An electric actuator needs a standard mounting face on top of a gate valve. Heights are from the gland on which this flange rests.

- Gland: 31.9 mm spigot, 18 high, for centring. Two M12 cap screws at ±38 mm, heads 18 wide and 12 high, clamp flange and gland to the bonnet.
- Actuator side: ISO 5211 F10 face at +24, rim 125 mm, register 70 × 3. Four M10 bolts on 102 mm, at 45° to the M12 screws, come from below. A spacer with a lip 2.5 mm deep sits in the register.
- A drive adapter, 36 mm across, turns with its underside at +22.
- Water that leaks past the stem seals must show outside and not rise into the actuator.
- Loads: 100 Nm from the actuator; 13 kN upward from the gland, 80 kN in a motor stall.
- Damp pits, −28 to 60 °C.
- Needed: 2,000 a year.

A round plate with a standard face is lathe work, so the flange is turned from a ductile-iron blank, then drilled and epoxy-coated. The bore, the register's wall, the two joint faces and the seats of the screw heads are masked: 0.1 mm of epoxy on the wall would take 0.2 mm off a bore that has 0.1 mm of play on the spigot, and a coat under the heads would creep and slacken the screws. Bare iron rusts in a damp pit, so once the M12 screws are tight, and before the spacer goes on, all of it that still shows is brushed with a thin film of rust-preventing wax, also round the screw heads. Iron stands the pressure under the screw heads and the pull of a stall.

The M12 heads lie under the spacer, so they have to disappear below the register. The 24 mm of height divides into 8 mm of iron under each head, 12 for the head, 1 of clearance and 3 for the register.

The lower bore is 32 mm and fits the gland's spigot, which puts the register in line with the stem. The register's floor lies at +21, 1 mm below the turning adapter.

If the two screws alone held the actuator's torque, each would carry 100/0.076 = 1.3 kN.

A slot 4 mm wide and as deep as the register runs out to the rim. Without it the spacer would close the register, and a leak could rise into the actuator.

The part in FreeCAD (millimetres):

```python
"""Top flange."""

import FreeCAD as App
import Part
from FreeCAD import Vector
from math import cos, radians, sin


def polar(r, angle):
    return r * cos(radians(angle)), r * sin(radians(angle))


def bolt_circle(d, count, start=0):
    return [polar(d / 2, start + 360 * k / count) for k in range(count)]


def land(d, z0, z1, start=0, end=0):
    """A length of one diameter in a turned outline, with chamfers (negative in a bore)."""
    return [(d - 2 * start, z0)] * bool(start) + [(d, z0 + abs(start)), (d, z1 - abs(end))] + [(d - 2 * end, z1)] * bool(end)


GLAND_TOP = 296
VALVE_TOP = 320
NECK_SCREWS, NECK_SCREW_HOLE = [(0, 38), (0, -38)], 13  # M12, class 8.8 at 80 Nm
GLAND_SPIGOT = 32
F10_D, F10_HOLES, F10_HOLE_D, F10_REGISTER, F10_DEPTH = 125, bolt_circle(102, 4, 45), 12, 70, 3
TOP_FLANGE_T = VALVE_TOP - GLAND_TOP
HEAD_ROOM = (19, 16)
DRAIN_W = 4  # lets a leak out from under the spacer
TOP_FLANGE = (land(F10_D, 0, TOP_FLANGE_T, 1, 0.5),
              land(GLAND_SPIGOT, 0, TOP_FLANGE_T - F10_DEPTH, -0.5) + land(F10_REGISTER, TOP_FLANGE_T - F10_DEPTH, TOP_FLANGE_T, 0, -0.3))


def turned(outside, inside):
    """A round solid from its outside and its bore, each as (diameter, z) from the bottom up."""
    points = [Vector(0, -d / 2, z) for d, z in [*outside, *reversed(inside)]]
    profile = Part.Face(Part.makePolygon(points + points[:1]))
    return profile.revolve(Vector(0, 0, 0), Vector(0, 0, 1), 360)


def drill(shape, top, places, d, depth):
    for x, y in places:
        shape = shape.cut(Part.makeCylinder(d / 2, depth, Vector(x, y, top - depth)))
    return shape


part = turned(*TOP_FLANGE)
part = drill(part, TOP_FLANGE_T, F10_HOLES, F10_HOLE_D, TOP_FLANGE_T)
part = drill(part, TOP_FLANGE_T, NECK_SCREWS, NECK_SCREW_HOLE, TOP_FLANGE_T)
part = drill(part, TOP_FLANGE_T, NECK_SCREWS, *HEAD_ROOM)
x, y = NECK_SCREWS[0]
part = part.cut(Part.makeBox(DRAIN_W, F10_D / 2, F10_DEPTH, Vector(x - DRAIN_W / 2, y, TOP_FLANGE_T - F10_DEPTH)))

result = part
Part.show(result)
```
